Four of these sit between the central pinion and the tool spindles of a floor grinder's planetary head, so 800 are needed a year. Heights are from the shoulder of the fixed axle it turns on.

- Central pinion: 28 teeth, module 3, 20°, axis 103.5 mm away, teeth from 1 to 35 mm.
- Spindle gear: 46 teeth, same module, axis 130.5 mm away on the opposite side, teeth from 3 to 33 mm.
- Axle: 30 mm across, with a circlip whose face is at 36 mm.
- It runs on two sealed 6206 bearings, 30 × 62 × 16. The load on the axle always points the same way, so the outer rings must not creep.
- Each mesh carries 430 N, and 640 N at peak; snags add shocks.
- 950 rpm in gear oil.

The two centre distances leave one tooth number: 103.5 / 1.5 − 28 = 41. The blank is turned from 16MnCr5, hobbed soft and case hardened. The steady load is light, and the hard case is for wear and snags.

The gear is 36 mm wide, which fills the axle from shoulder to circlip and covers both mating gears over their full width. The bearings' outer rings turn under a load that stands still, so they are pressed into seats 0.02 mm smaller than the bearings. Both seats are ground in one holding.

A rib of 56 mm bore and 4 mm width separates the bearings. It touches only their outer rings, and each bearing goes in from its own side past a 1 mm chamfer. Between the seat and the tooth roots 27 mm of solid steel remains, so the body needs no other shaping.

The model, in CadQuery:

```python
"""Idler gear."""

import math
import cadquery as cq

BEARING = {6020: (100, 150, 24), 6208: (40, 80, 18), 6206: (30, 62, 16), 6205: (25, 52, 15)}
SNUG = 0.02  # taken off a bore for an N7 bearing seat
GEAR_MODULE = 3
IDLER_TEETH = 41
PRESSURE_ANGLE = 20
BACKLASH = 0.12
IDLER_W = 36
IDLER_SEAT = BEARING[6206][1] - SNUG


def polar(r, angle):
    return r * math.cos(math.radians(angle)), r * math.sin(math.radians(angle))


def tooth_angle(module, teeth, r, backlash):
    """Half the angle that an involute tooth spans at the radius r."""
    involute = lambda a: math.tan(a) - a
    base = module * teeth / 2 * math.cos(math.radians(PRESSURE_ANGLE))
    return math.degrees((math.pi * module / 2 - backlash) / (module * teeth) + involute(math.radians(PRESSURE_ANGLE)) - involute(math.acos(min(1, base / r))))


def gear_gaps(module, teeth, width, backlash=BACKLASH):
    """What the hob takes from a blank; a tooth stands on +x."""
    tip, root = module * (teeth / 2 + 1), module * (teeth / 2 - 1.25)
    start = module * teeth / 2 * math.cos(math.radians(PRESSURE_ANGLE))
    middle = start + 0.45 * (tip - start)
    flank = lambda r, side: polar(r, side * (180 / teeth - tooth_angle(module, teeth, r, backlash)))
    gap = (
        cq.Workplane("XY")
        .moveTo(*flank(root, -1))
        .lineTo(*flank(start, -1))
        .threePointArc(flank(middle, -1), flank(tip + 0.2, -1))
        .lineTo(tip + 2, 0)
        .lineTo(*flank(tip + 0.2, 1))
        .threePointArc(flank(middle, 1), flank(start, 1))
        .lineTo(*flank(root, 1))
        .close()
        .extrude(width)
        .val()
    )
    return cq.Workplane("XY").newObject(
        [gap.rotate((0, 0, 0), (0, 0, 1), 360 * (k + 0.5) / teeth) for k in range(teeth)]
    )


idler = (
    cq.Workplane("XY")
    .circle(GEAR_MODULE * (IDLER_TEETH + 2) / 2)
    .extrude(IDLER_W)
    .faces(">Z")
    .workplane()
    .cboreHole(56, IDLER_SEAT, 16)
    .faces("<Z")
    .workplane()
    .circle(IDLER_SEAT / 2)
    .cutBlind(-16)
    .faces("<Z or >Z")
    .edges(cq.selectors.RadiusNthSelector(0))
    .chamfer(1)
    .cut(gear_gaps(GEAR_MODULE, IDLER_TEETH, IDLER_W))
)

result = idler
```
